A binocular focuses by a lens carrier inside its sealed barrel, and this piece carries the motion in from outside, 6.5 mm backwards and forwards. From the carrier's front face, which it must pull backwards, the carrier is 3 mm thick with a 4.1 mm hole; a 4 mm gland bore runs from 16 to 26.5 mm, with a conical mouth about 1 mm deep; and outside, at 27 mm, comes a 1.2 mm arm with a 2.1 mm hole and an M2 nut, 1.6 mm thick, fixed behind it. The focus drive holds this arm 12 to 15 mm to the side of the piece's axis. A spring round it pushes the carrier forward with 5 to 10 N, a wall lies 2.6 mm from its axis in front of the carrier, and assembly is possible only from the front, through the barrel. It must keep nitrogen in and water out at 1 m depth; 40,000 a year.

Everything goes in from the front, so the shape is a headed screw: a 5 mm head that pulls the carrier, a 3.95 mm sliding shank, and an M2 thread that runs into the nut. A 1 mm slot in the head takes the screwdriver.

I turn it from C360 brass, which cuts cleanly and slides well in a greased bore, and blacken it because it stands beside the light path.

The seal is a 1 mm cord in a groove 2.35 mm across. In the 4 mm bore it has 0.825 mm of room, a squeeze of 17.5%. The groove starts 17.5 mm behind the head, just past the gland's cone, and after 6.5 mm of travel it is still inside the bore.

The weakest section is the 1.5 mm undercut before the thread. 10 N straight along its 1.77 mm² is under 6 MPa, but the arm is held up to 15 mm to the side, and those 150 N mm would bend a loose undercut at about 450 MPa, past the 310 MPa or so at which half-hard C360 yields. So the rod must be driven tight, to 0.1 N m. That clamps the arm with about 250 N, and the shoulder's 3.55 mm face then takes the bending, as it would tip only at some 440 N mm. The undercut is left with about 200 MPa from the pull and twist of tightening. The shoulder in front of it seats on the arm and fixes the working length.

CAD program (FreeCAD, mm):

```python
"""Focus rod. It goes in with carrier and spring, and a screwdriver runs it into the nut on the arm.

z runs backwards from the front of the head, so the carrier's front face is at z = 2.
The X_ names are stations along the binocular, where that face is at 68.
"""

import FreeCAD as App
import Part
from FreeCAD import Vector

EDGE, FINE_EDGE = 0.3, 0.2  # broken edges of turned pieces
PLAY = 0.05
SEAL_GROOVE = 1.3  # for 1 mm cord
X_GLAND = 84
X_FOCUS = 68
ROD_D = 4
ROD_HEAD = (5, 2)
X_ARM = 95
ROD_THREAD = (2, 0.4)
ROD_SLOT = (1, 1)
X_ROD = X_FOCUS - ROD_HEAD[1]
ROD_GROOVES = [(2.35, X_GLAND + 1.5 - X_ROD, SEAL_GROOVE), (1.5, X_ARM - X_ROD, 1)]

head_r, head_end = ROD_HEAD[0] / 2, ROD_HEAD[1]
rod_r, rod_end = (ROD_D - PLAY) / 2, X_ARM - X_ROD
thread_r, thread_end = ROD_THREAD[0] / 2, rod_end + 3.6
(seal_d, seal_z, seal_wide), (relief_d, relief_z, relief_wide) = ROD_GROOVES

# half section as (radius, z)
profile = [
    (0, 0),
    (head_r - EDGE, 0),
    (head_r, EDGE),
    (head_r, head_end - EDGE),
    (head_r - EDGE, head_end),
    (rod_r, head_end),
    (rod_r, seal_z),
    (seal_d / 2, seal_z),
    (seal_d / 2, seal_z + seal_wide),
    (rod_r, seal_z + seal_wide),
    (rod_r, rod_end - FINE_EDGE),
    (rod_r - FINE_EDGE, rod_end),
    (relief_d / 2, relief_z),
    (relief_d / 2, relief_z + relief_wide),
    (thread_r, relief_z + relief_wide),
    (thread_r, thread_end - EDGE),
    (thread_r - EDGE, thread_end),
    (0, thread_end),
    (0, 0),
]
section = Part.Face(Part.makePolygon([Vector(r, 0, z) for r, z in profile]))
rod = section.revolve(Vector(0, 0, 0), Vector(0, 0, 1), 360)

slot = Part.makeBox(
    2 * ROD_D, ROD_SLOT[0], 2 * ROD_SLOT[1], Vector(-ROD_D, -ROD_SLOT[0] / 2, -ROD_SLOT[1])
)

result = rod.cut(slot)
Part.show(result)
```
